The tall door leaves of an outdoor kiosk are folded steel pans, open at top and bottom. Each open end must be shut, and must press on the door seal just as the sides do.

- Datum: the outer face of the leaf and its end edge.
- The pan is 499 mm wide and 30.5 mm deep, of 2.28 mm sheet with inside bends of about the same radius.
- Along each side, at full depth, a lip turns 20 mm inward.
- The seal touches a band from 5 to 19 mm in from the end, and pushes back with 50 N a metre. It needs one flush face across lips and closure.
- A louvre begins 98 mm from the end.
- On the outer leaf of each folding pair, the door stay's pad, 50 x 28 mm and 9.5 mm thick, is welded to the skin and to the top closure, 38 mm in from the end.
- Rain, sun and frost.
- 960 a year.

A shallow channel of the same 2.28 mm steel closes the end and stiffens it. Its two flanges stand on the leaf's skin, and its back faces the seal.

The back is 38 mm wide. Its outer bend takes the first 4.6 mm, so the seal's band, which begins at 5 mm, only just lies on the flat; at its inner edge it has 14 mm to spare. It sits at the full depth of 30.5 mm, level with the lips. To let it, both ends of the back are notched where the lips run, with 0.5 mm to spare, so the seal meets one plane.

The channel is 489 mm long. That leaves 5 mm at each side, just past the pan's wall and inside bend, which together take 4.6 mm; a longer one would ride up on the bends. But the steel alone doesn't fully shut the end: it leaves a slot 2.7 mm wide beside each wall of the pan, and one 2.8 mm high under each lip. They lie outside the seal's line, and open ones at the top would let rain past it. On the top caps they are therefore filled from the end with MS polymer sealant after painting, wiped off level with the lips so that the seal still meets one plane; it bridges such a slot, and stands sun and frost. On the bottom ones they stay open as drains. The seal's push is only about 25 N, so thinner sheet would carry it, but the same gauge welds evenly to the pan, and backs the pad of the door stay. The cap is laser cut, folded round a gooseneck punch, welded in and painted with the leaf.

The model, in CadQuery:

```python
"""Leaf cap."""

import cadquery as cq

SHEET = 2.28
DOOR_D = 30.5
LIP = 20
LEAF_W = 499
RIB_GAP = 5  # clears the pan's bends; on the top caps, sealant fills the slots that stay open
CAP_H = 38

length = LEAF_W - 2 * RIB_GAP
depth = DOOR_D - SHEET

inside = (
    cq.Workplane("XY", origin=(0, SHEET - CAP_H, SHEET - DOOR_D))
    .box(length, CAP_H - 2 * SHEET, depth, centered=(True, False, False))
    .edges("|X and <Z")
    .fillet(SHEET)
)

notches = (
    cq.Workplane("XZ", origin=(0, 0, -DOOR_D))
    .rarray(LEAF_W, 1, 2, 1)
    .rect(2 * LIP + 1, 4 * SHEET + 1)
    .extrude(CAP_H)
)

cap = (
    cq.Workplane("XY", origin=(0, -CAP_H, -DOOR_D))
    .box(length, CAP_H, depth, centered=(True, False, False))
    .edges("|X and <Z")
    .fillet(2 * SHEET)
    .cut(inside)
    .cut(notches)
)

result = cap
```
